At the lower end of a robot's vertical unit, an 18 mm rod slides through a bought bush, 20 mm outside and 12 mm long, and this piece holds the bush against side loads of up to 1.4 kN. From the rod's axis, the frame's end face is 48 mm wide and reaches from y -24.5 to 33, with a 2.5 mm cover in front, M3 threads at x ±17.5, y -20 and 26, and 3 mm dowels at (±18, 21). Above that face the slider comes down to 9 mm and must land on a glued rubber ring, 29 mm across and 8 mm thick, with 2 mm to spare; below it the tool rises to 20 mm, and 200 are needed a year. One side of the frame, at x 24 or -24, bolts flat to an adapter that reaches 6 mm below the end face.

The bush must line up with the slider above, so its seat and the two dowel holes are milled in one set-up in 6061 plate.

The plate is 6 mm thick and covers the frame's end with its cover, 47 x 60 mm. That is too thin for a 12 mm bush, so a 26 mm boss reaches 7 mm further down. Its end is 13 mm below the frame, which leaves 7 mm to the tool.

The plate stands back 0.5 mm from each of the frame's sides, to clear the adapter, which can be on either. Flush with them, a plate 0.1 mm over size on that side would hold the frame off its seat and tilt the rod.

At 1.4 kN the bush sees 1,400 / (18 × 12) ≈ 6.5 MPa. The dowels locate the plate sideways, and the M3 screws hold it up.

A recess 30 mm wide and 1 mm deep centres the rubber ring. The ring then stands 7 mm above the frame's end and leaves the 2 mm asked for. The screw heads are sunk 3.3 mm and do not stand out below.

The model, in FreeCAD:

```python
"""Rod guide. x and y are from the rod's axis; z = 0 is the plate's underside, and the frame's end face lies at z = 6."""

import FreeCAD as App
import Part
from FreeCAD import Vector

UP = Vector(0, 0, 1)
DOWN = Vector(0, 0, -1)
CLEAR = {3: 3.4, 4: 4.5, 5: 5.5, 6: 6.6, 8: 9}
COUNTERBORE = {3: 6.2, 4: 7.8, 5: 9.5, 6: 11}
SINK = {3: 3.3, 5: 5.5, 6: 6.5}  # depth of a counterbore
LEAD_IN = 0.5
SMALL_DOWEL_D = 3
Z_HALF, Z_FRONT, Z_REAR = 24, -24.5, 33
Z_Z0 = 6
Z_COVER_T = 2.5
Z_END_SCREWS = [(x, y) for x in (-17.5, 17.5) for y in (-20, 26)]
Z_END_PINS = [(x, 21) for x in (-18, 18)]
# bush ISO 3547, 18 x 20 x 12; z: its two ends
BUSH_D = 20
BUSH_Z = (-7, 5)
BUSH_BOSS = 26
BUSH_RECESS = 30
SIDE_GAP = 0.5  # the plate stands back this far from the frame's sides, clear of the adapter


def level(spots, z):
    return [Vector(x, y, z) for x, y in spots]


def slab(xs, ys, zs):
    return Part.makeBox(xs[1] - xs[0], ys[1] - ys[0], zs[1] - zs[0], Vector(xs[0], ys[0], zs[0]))


def drill(way, spots, d, depth):
    return [Part.makeCylinder(d / 2, depth, spot, -way) for spot in spots]


def counterbore(way, spots, m, sink, depth):
    return drill(way, spots, COUNTERBORE[m], sink) + drill(way, spots, CLEAR[m], depth)


def seat(way, spots, d, depth):
    """A reamed or bored hole with its lead-in."""
    lead_ins = [Part.makeCone(d / 2 + LEAD_IN, d / 2, LEAD_IN, spot, -way) for spot in spots]
    return drill(way, spots, d, depth) + lead_ins


half = Z_HALF - SIDE_GAP
plate = slab((-half, half), (Z_FRONT - Z_COVER_T, Z_REAR), (0, Z_Z0))
boss_end = Part.makeCone(BUSH_BOSS / 2 - LEAD_IN, BUSH_BOSS / 2, LEAD_IN, Vector(0, 0, BUSH_Z[0]))
boss = Part.makeCylinder(BUSH_BOSS / 2, -BUSH_Z[0] - LEAD_IN, Vector(0, 0, BUSH_Z[0] + LEAD_IN))
p = plate.multiFuse([boss, boss_end]).removeSplitter()

holes = seat(DOWN, [Vector(0, 0, BUSH_Z[0])], BUSH_D, Z_Z0 - BUSH_Z[0])
holes += drill(UP, [Vector(0, 0, Z_Z0)], BUSH_RECESS, Z_Z0 - BUSH_Z[1])
holes += counterbore(DOWN, level(Z_END_SCREWS, 0), 3, SINK[3], Z_Z0)
holes += seat(DOWN, level(Z_END_PINS, 0), SMALL_DOWEL_D, Z_Z0)
for hole in holes:
    p = p.cut(hole)

result = p.removeSplitter()
Part.show(result)
```
